A clamp head hangs from a robot's tool flange, and this part goes between the two. The datum is the flange's face and axis.

- The flange follows ISO 9409-1-125-6-M10: bore 80 mm, six M10 threads on a 125 mm circle from 0°, and a 10 mm dowel at 30° that stands out 14.3 mm.
- The head's plate is 15 mm thick, with its top 100 mm below the flange. It has a 61 mm hole in the middle, 11 mm holes under the flange's threads, and places for 10 mm dowels, 36 mm long, at 90° and 270° on the same circle.
- An air hose and a lead pass down the middle and must not chafe on the plate.
- Head and load weigh 185 kg, and this part counts toward that. A hard stop gives 0.83 kN m.
- 20 a year.

Almost everything lies round one axis, so it is turned from bar. In aluminium the 160 mm body weighs about 5 kg; in steel it would take about 14 kg from the payload.

A pilot 6 mm high centres it in the flange's 80 mm bore. The flange's dowel then only has to fix the angle, so it enters a slot 12 mm long and 15 mm deep. Six 11 mm holes run right through, and one set of long M10 screws clamps plate, adaptor and flange together. The hard stop adds 4 x 0.83 / (6 x 0.125) = 4.4 kN to the worst screw.

Below, a neck 60 mm across and 16 mm long lines the plate's hole and ends 1 mm past it. Its 44 mm bore has a wide chamfer at the exit, so hose and lead never touch the plate's edge. Two dowel holes, 23 mm deep, locate the plate.

CAD program (FreeCAD, mm):

```python
"""Head adaptor."""

import math
import FreeCAD as App
import Part
from FreeCAD import Vector

CLEAR = {3: 3.4, 4: 4.5, 5: 5.5, 6: 6.6, 8: 9, 10: 11, 12: 13.5, 16: 17.5, 20: 22}
UP = Vector(0, 0, 1)
DOWEL = (10, 36)
DOWEL_SLOT = (12, 10.02)  # long and wide (10 F7): where a spigot or a first dowel centres, this one only clocks
TOOL_PILOT = 80
TOOL_BOLTS = (6, 125)
ADAPTOR_D = 160
ADAPTOR_HIGH = 100
ADAPTOR_SLOT_DEEP = 15
HEAD_PLATE = (1040, 420, 15)
ADAPTOR_NECK = (60, 16)
ADAPTOR_BORE = 44


def polar(r, angle):
    return r * math.cos(math.radians(angle)), r * math.sin(math.radians(angle))


def ring(count, circle, start=0):
    """Places evenly round a bolt circle."""
    return [Vector(*polar(circle / 2, start + 360 * k / count), 0) for k in range(count)]


def bore(places, d, depth):
    return [Part.makeCylinder(d / 2, depth, p - UP * depth) for p in places]


def drill(places, d, depth):
    """Blind holes, upwards from the places, that end in the drill's point."""
    tool = turned([(0, 0), (d / 2, 0), (d / 2, depth), (0, depth + 0.3 * d)])
    return [tool.translated(p) for p in places]


def dowel_slot(place, depth):
    """It points at the piece's z axis, so that the dowel bears on its flanks alone."""
    x, y = place
    r = DOWEL_SLOT[1] / 2
    h = DOWEL_SLOT[0] / 2 - r
    a, b, c, d = Vector(-h, -r, 0), Vector(h, -r, 0), Vector(h, r, 0), Vector(-h, r, 0)
    outline = Part.Wire([
        Part.LineSegment(a, b).toShape(),
        Part.Arc(b, Vector(h + r, 0, 0), c).toShape(),
        Part.LineSegment(c, d).toShape(),
        Part.Arc(d, Vector(-h - r, 0, 0), a).toShape(),
    ])
    slot = Part.Face(outline).extrude(UP * -depth)
    slot.Placement = App.Placement(Vector(x, y, 0), App.Rotation(UP, math.degrees(math.atan2(y, x))))
    return slot


def half_section(points):
    """The face to revolve about z, from (radius, z) corners."""
    corners = [Vector(r, 0, z) for r, z in points]
    return Part.Face(Part.makePolygon(corners + corners[:1]))


def turned(points):
    return half_section(points).revolve(Vector(0, 0, 0), UP, 360)


TOOL_DOWEL = polar(TOOL_BOLTS[1] / 2, 30)
HEAD_DOWELS = ring(2, TOOL_BOLTS[1], start=90)

r, pilot, way, neck, end = ADAPTOR_D / 2, TOOL_PILOT / 2 - 0.02, ADAPTOR_BORE / 2, ADAPTOR_NECK[0] / 2, -ADAPTOR_HIGH - ADAPTOR_NECK[1]
adaptor = turned([(way, end + 4), (way + 4, end), (neck - 1, end), (neck, end + 1), (neck, -ADAPTOR_HIGH), (r - 1, -ADAPTOR_HIGH), (r, 1 - ADAPTOR_HIGH), (r, -1), (r - 1, 0),
                  (pilot, 0), (pilot, 5), (pilot - 1, 6), (way, 6)])
adaptor = adaptor.cut(bore(ring(*TOOL_BOLTS), CLEAR[10], ADAPTOR_HIGH))
adaptor = adaptor.cut(dowel_slot(TOOL_DOWEL, ADAPTOR_SLOT_DEEP))
adaptor = adaptor.cut(drill([p - UP * ADAPTOR_HIGH for p in HEAD_DOWELS], DOWEL[0], DOWEL[1] - HEAD_PLATE[2] + 2))

result = adaptor
Part.show(result)
```
